- The fixed core of a drone's outrunner motor: it joins stator and shaft bearings to the deck of a motor pod.
- Datum: the deck's face and the rotor axis.
- Deck: a locating rim 48.2 mm across, and four 4.5 mm holes on a 39 mm circle for screws from below.
- Stator: 30 mm bore, 20 mm high, underside 6 mm above the deck. Its coils hang 2.5 mm lower, from radius 26.8 outward. A 3 mm pin at radius 19 stops it turning.
- Two bearings, 12 x 24 x 6: the lower one, 0.5 mm above the deck, must slide; the upper one, with its top at 24.5 mm, takes all thrust.
- Peak torque 4.8 N m; up to 194 N upward on the upper bearing.
- Damp cooling air.
- 600 a year.

Both bearing seats must share one axis, so the base is turned and both are bored from the deck side in one chucking. The upper seat ends at a 1.5 mm lip with a 21 mm bore. Thrust presses the bearing against it, with only 194 / (π × 24 × 1.5) = 1.7 MPa of shear. That seat is 23.99 mm, a tight fit, and the lower one 24.01 mm, so the lower bearing can slide.

The hub is 29.96 mm across and fills the stator's bore, which leaves a wall of 3 mm round the bearings. The flange is 48 mm wide, to sit in the deck's rim and stay 2.8 mm inside the coils, and 6 mm thick, to set the stator's height. It holds four M4 threads through its full thickness and the pressed pin. At peak torque the pin sees 4.8 / 0.019 = 253 N, or 36 MPa of shear, even without adhesive.

6061 machines well and carries heat to the deck. Anodising is masked on the fits.

The part in CadQuery (millimetres):

```python
"""Motor base. The rotor turns about the z axis; the deck's face, the brief's datum, lies at z = 19."""

import math
import cadquery as cq

DECK_Z = 19
BEARING_D = 24
BEARING_W = 6
BASE_FLANGE_D, BASE_FLANGE_T, BASE_D, BASE_LIP, LIP_BORE, MOTOR_PCD = 48, 6, 30, 1.5, 21, 39
STATOR_H = 20
STATOR_PIN_HOLE = 2.98
STATOR_PIN_Y = 19
STATOR_Z = DECK_Z + BASE_FLANGE_T
UPPER_BEARING_Z = STATOR_Z + STATOR_H - BASE_LIP - BEARING_W
LOWER_SEAT = BEARING_D + 0.01
UPPER_SEAT = BEARING_D - 0.01


def polar(radius, angle):
    return radius * math.cos(math.radians(angle)), radius * math.sin(math.radians(angle))


MOTOR_HOLES = [polar(MOTOR_PCD / 2, 45 + 90 * k) for k in range(4)]
BASE_TOP = STATOR_Z + STATOR_H
BASE_OUTSIDE = [(BASE_D / 2 - 0.5, BASE_TOP), ((BASE_D - 0.04) / 2, BASE_TOP - 0.5), ((BASE_D - 0.04) / 2, STATOR_Z), (BASE_FLANGE_D / 2, STATOR_Z), (BASE_FLANGE_D / 2, DECK_Z + 0.5), (BASE_FLANGE_D / 2 - 0.5, DECK_Z)]
BASE_BORE = [(BEARING_D / 2 + 0.4, DECK_Z), (LOWER_SEAT / 2, DECK_Z + 0.4), (LOWER_SEAT / 2, UPPER_BEARING_Z - 1), (UPPER_SEAT / 2, UPPER_BEARING_Z), (UPPER_SEAT / 2, BASE_TOP - BASE_LIP),
             (LIP_BORE / 2, BASE_TOP - BASE_LIP), (LIP_BORE / 2, BASE_TOP)]

deck = cq.Workplane("XY", origin=(0, 0, DECK_Z))
motor_holes = deck.pushPoints(MOTOR_HOLES).circle(4 / 2).extrude(BASE_FLANGE_T)
pin_hole = cq.Workplane("XY", origin=(0, STATOR_PIN_Y, DECK_Z)).circle(STATOR_PIN_HOLE / 2).extrude(BASE_FLANGE_T)

base = (
    cq.Workplane("XZ")
    .polyline(BASE_OUTSIDE + BASE_BORE)
    .close()
    .revolve(360, (0, 0, 0), (0, 1, 0))
    .cut(motor_holes)
    .cut(pin_hole)
)

result = base
```
